An M12 bolt clamps a spacer on top of a hollow beam in a test robot's platform. Tightened to 29 kN, it would squeeze the beam's walls together; this part prevents that.

- Beam: 50 mm high, with 8 mm walls. The bolt's hole is 13.5 mm in the top wall and 20.5 mm in the bottom wall.
- The part goes in from below and carries the clamping force between the top wall and the washer under the nut, which is 24 mm across with a 13 mm hole.
- It must pass the M12 bolt freely.
- Oil may get in. Eighteen a year.

The sleeve must be as long as the beam is high, less one wall: 50 - 8 = 42 mm. It then stands on the inside of the top wall and ends level with the beam's underside, where the washer covers it.

Its outside is 20 mm, to slip through the 20.5 mm hole. A 3 mm wall leaves a 14 mm bore, with 1 mm of room all round the bolt. The ring's area is 160 mm², so 29 kN presses it with 181 MPa, about half of what S355 bears before it yields.

That is a stock tube size, so the piece is simply sawn to length and zinc plated against rust. The two sawn ends must be square and the length even, since they carry the load.

The model, in OpenSCAD:

```openscad
// Platform sleeve, drawn upside down: z = 0 is the end on the washer, and z = -42 the end on the beam's top wall.

$fn = 96;

SLEEVE_D = 20;
SLEEVE_WALL = 3;
BEAM_H = 50;
PLATFORM_WALL = 8;  // of the beam

// A turned piece, from the [diameter, z] points of its half section.
module turned(points) {
    rotate_extrude()
        polygon([for (p = points) [p[0] / 2, p[1]]]);
}

d0 = SLEEVE_D - 2 * SLEEVE_WALL;
d1 = SLEEVE_D;
z0 = PLATFORM_WALL - BEAM_H;
z1 = 0;

turned([[d0, z0], [d1, z0], [d1, z1], [d0, z1]]);
```
